To park the wrist of a lifting arm, two brake pads grip a disc that turns with the upright spindle. The pads are 19 mm across, centred 49.5 mm from the axis, and press with 530 N each, for 18 N m. Above a 25 mm shoulder the spindle ends in a 19.9 mm stub with two flats 15.9 mm apart, 5.5 mm high. A screw and a 24 mm washer close the end. The caliper's pivot and its fork keep the space beyond 75 mm from the axis. Sixty a year; the surface must stay free of rust without paint.

Bare, rust-free faces for the pads mean stainless 304. The disc is laser-cut and flat on both sides.

The pads reach 59 mm from the axis, so a diameter of 120 mm covers them with 1 mm over and stays well inside the pivot.

Thickness is settled by the drive, not by the braking. The hole copies the stub, 20.2 mm round with flats 16.2 mm apart. Under 18 N m the flats bear hardest at their ends: about 140 MPa over the stub's 5.5 mm height. A 2 mm disc would see nearly 400 MPa there, more than 304 stands, and would soon work loose. I make it 6 mm. It then stands 0.5 mm above the stub, so the washer clamps the disc and not the spindle's end.

CAD program (FreeCAD, mm):

```python
"""Wrist disc."""

import math

import FreeCAD as App
import Part
from FreeCAD import Vector

WRIST_DISC_D = 120
WRIST_DISC_T = 6
DISC_SEAT_D = 20
DISC_FLATS = 16

r = DISC_SEAT_D / 2 + 0.1
y = (DISC_FLATS + 0.2) / 2
x = math.sqrt(r**2 - y**2)

profile = Part.Wire([
    Part.LineSegment(Vector(-x, -y, 0), Vector(x, -y, 0)).toShape(),
    Part.Arc(Vector(x, -y, 0), Vector(r, 0, 0), Vector(x, y, 0)).toShape(),
    Part.LineSegment(Vector(x, y, 0), Vector(-x, y, 0)).toShape(),
    Part.Arc(Vector(-x, y, 0), Vector(-r, 0, 0), Vector(-x, -y, 0)).toShape(),
])
seat = Part.Face(profile).extrude(Vector(0, 0, WRIST_DISC_T))
disc = Part.makeCylinder(WRIST_DISC_D / 2, WRIST_DISC_T)

result = disc.cut(seat)
Part.show(result)
```
